Left half of a drone's tilting camera head. Datum: tilt axis, x rearward, z up, split plane y = 0; mm.

- The other half meets it at y = 0, with 1.5 mm holes at (x, z) = (5.9, 9.5) and (−4.2, −9.4).
- A cheek stands at y −12.7 with a bearing hole of 5.2, round to y −14.25. From there to −15.75 it is open only above the axis.
- Travel: level to 90° down, set by hand. It must stop at both ends and stay where it is put; a 5 x 1 O-ring is available for friction.
- A front plate, 1.1 thick, 20.8 wide and from z −9.5 to 10.9, has its outer face at x −12.2.
- A ribbon 6 wide leaves toward a tray whose front edge is 13.7 behind the axis, and must follow the travel.
- The body is 15.3 above the axis, the floor 14.7 below.
- 200,000 a year.

Splitting the head down the middle lets camera and ribbon be laid in, and each half leaves its mould sideways. It is an ABS injection moulding with 1.1 mm walls. Two 1.4 mm pins locate the halves for gluing, and a ledge behind the front opening seats the plate.

A 5.0 mm trunnion turns in the cheek. Past y −14 only a quarter of it is left. That quarter has half a turn of room above the axis, so it stops the head at both ends of its 90° travel. The O-ring lies in a recess 0.6 mm deep and is squeezed to 0.8 mm, which is 20%, against the cheek.

The slot for the ribbon opens from the rear round to the bottom, so the ribbon stays free at every angle. The rear lower edge is rounded by 4 mm and swings at 12.8 mm, inside the tray's 13.7.

The chin's front corner swings at 17 mm, and the floor is only 14.7 below the axis. Between about 21° and 82° of tilt the chin would therefore hang below the feet, by up to 2.3 mm, and a camera set by hand can't be levelled before landing: the aircraft would come down on its head. Trimming the chin isn't enough, as the front plate's lower edge alone swings at 15.5 mm. The designers of the front legs and the tail fins are therefore asked to make all four of the aircraft's feet 3 mm longer, which puts the floor 17.7 below the axis and leaves the chin 0.7 mm. This half of the head keeps its shape, but isn't to be made before the feet are changed: until then the chin still hangs below them.

The model, in CadQuery:

```python
"""Camera housing left."""

import math
import cadquery as cq

WALL = 1.1  # the head's shell
THIN = 1.0  # wall of the hollow trunnion
DRAFT, RIB_DRAFT = 1.0, 0.6
HEAD_SIDE = [(-13.5, 12.1), (-13.3, -10.6), (-4, -11.7, 25), (8.5, -11.5, 4), (8.5, 12.1, 4)]  # the chin swings at 17.0, and needs the floor 17.7 below the axis
HEAD_ROWS = [(-14, 11.6, 8.0, 7.1), (-8, 11.9, 10.9, 9.8), (-2, 11.9, 11.8, 11.5), (4, 11.9, 11.9, 11.8), (10, 11.9, 11.9, 11.8)]  # x, half widths at brow, waist and jaw
FACE = [(8.6, 10.8), (10.5, 8.7), (7.2, -1), (6.4, -8.6), (5.4, -9.5)]
FACE_X, FACE_T = -12.2, 1.1
HEAD_BOSS_R, HEAD_BOSS_Y = 8.6, 12.5
TRUNNION_D, TRUNNION_Y, STOP_Y = 5.0, 14.0, 15.5
RING_CORD, RING_SINK = 1.0, 0.6  # O-ring 5 x 1
RIBBON_WAY = 6.8  # the camera's ribbon is 6 wide, and spreads to 12.5 at its socket
HEAD_PINS = [(5.9, 9.5), (-4.2, -9.4)]
SIDE_VIEW = "XZ"  # sketches in x and z
END_VIEW = "YZ"  # sketches in y and z


def slope(degrees):
    return math.tan(math.radians(degrees))


def rect(x0, x1, y0, y1):
    return [(x0, y0), (x1, y0), (x1, y1), (x0, y1)]


def across(half):
    """A half outline and its mirror image across the second axis."""
    return half + [(-x, y) for x, y in half[::-1] if x]


def outline(corners, inset, on, height):
    """Wire through corners (x, y, radius), moved inward by inset, at a height over a plane."""
    points = [cq.Vector(c[0], c[1], 0) for c in corners]
    radii = [c[2] if len(c) > 2 else 0 for c in corners]
    if sum(a.cross(b).z for a, b in zip(points, points[1:] + points[:1])) < 0:
        points, radii = points[::-1], radii[::-1]
    moved = []
    for before, point, after in zip(points[-1:] + points[:-1], points, points[1:] + points[:1]):
        a, b = (point - before).normalized(), (after - point).normalized()
        inward = cq.Vector(-a.y - b.y, a.x + b.x, 0) * (1 / (1 + a.dot(b)))
        moved.append(point + inward * inset)
    wire = cq.Wire.makePolygon(moved, close=True)
    for point, r in zip(moved, radii):
        if r:
            corner = min(wire.Vertices(), key=lambda v: (v.Center() - point).Length)
            wire = wire.fillet2D(r - inset, [corner])
    return wire.moved(cq.Workplane(on).workplane(offset=height).plane.location)


def pad(corners, root, tip, draft=DRAFT, inset=0.0, on=SIDE_VIEW):
    """A pad, rib or pocket: full size at its root or mouth, leaning in toward its tip."""
    base = outline(corners, inset, on, root)
    if draft:
        end = outline(corners, inset + abs(tip - root) * slope(draft), on, tip)
        solid = cq.Solid.makeLoft([base, end], True)
    else:
        solid = cq.Solid.extrudeLinear(base, [], cq.Plane.named(on).zDir * (tip - root))
    return cq.Workplane(obj=solid)


def boss(places, d, root, tip, draft):
    """Round bosses: d at the root, leaning in toward the tip."""
    high = abs(tip - root)
    cone = cq.Solid.makeCone(
        d / 2,
        d / 2 - high * slope(draft),
        high,
        cq.Vector(0, 0, 0),
        cq.Vector(0, 0, 1 if tip > root else -1),
    )
    return (
        cq.Workplane(SIDE_VIEW)
        .workplane(offset=root)
        .pushPoints(places)
        .eachpoint(lambda loc: cone.moved(loc), True)
    )


def cylinder(d, root, tip):
    return cq.Workplane(SIDE_VIEW).workplane(offset=root).circle(d / 2).extrude(tip - root)


def head_form(inset=0.0):
    """The left half of the head; with an inset, the room inside it, open at the split."""
    rows = [
        outline(
            [(3, 15), (-6.9, 15), (-brow, 9), (-waist, -1), (-jaw, -8.9), (4.9 - jaw, -14), (3, -14)],
            inset, END_VIEW, x,
        )
        for x, brow, waist, jaw in HEAD_ROWS
    ]
    side = pad(HEAD_SIDE, -1 if inset else 0, 14, inset=inset)
    return cq.Workplane(obj=cq.Solid.makeLoft(rows)).intersect(side)


face_outline = across([(0, FACE[0][1] + 0.15), *FACE, (0, FACE[-1][1] - 0.1)])
ribbon_slot = [(0, 1.2), (10, 1.2), (10, -13), (-1.2, -13), (-1.2, 0)]

core = head_form(THIN / 2)

# the ledge behind the face
collar = core.intersect(pad(rect(-14, FACE_X + FACE_T + WALL + 0.25, -13, 13), 0, 13))

# the seat of the face
seat = pad(face_outline, -15, FACE_X + 2, 0, on=END_VIEW).intersect(
    pad(rect(-16, FACE_X + FACE_T + 0.1, -14, 14), 0, 13, RIB_DRAFT)
)

posts = core.intersect(boss(HEAD_PINS, 3.9, 12, 0, DRAFT))

half = (
    head_form()
    .union(boss([(0, 0)], 2 * HEAD_BOSS_R, 9.5, HEAD_BOSS_Y, 3))
    .cut(head_form(WALL))
    .union(collar)
    .cut(seat)
    .cut(pad(face_outline, FACE_X, FACE_X + 3, 0, 0.9, END_VIEW))
    .cut(cylinder(TRUNNION_D + 2 * RING_CORD + 0.5, HEAD_BOSS_Y + 0.1, HEAD_BOSS_Y - RING_SINK))
    .union(cylinder(TRUNNION_D, HEAD_BOSS_Y - 1, STOP_Y))
    .cut(pad([(0, 0), (0, 4), (-4, 4), (-4, -4), (4, -4), (4, 0)], TRUNNION_Y, STOP_Y + 1, 0))  # a quarter is left as the stop
    .cut(boss([(0, 0)], TRUNNION_D - 2 * THIN, 10, TRUNNION_Y - THIN, DRAFT))
    .cut(pad(ribbon_slot, -0.1, RIBBON_WAY / 2))
    .union(posts)
    .union(boss(HEAD_PINS, 1.4, 0, -2, 2))
)

result = half
```
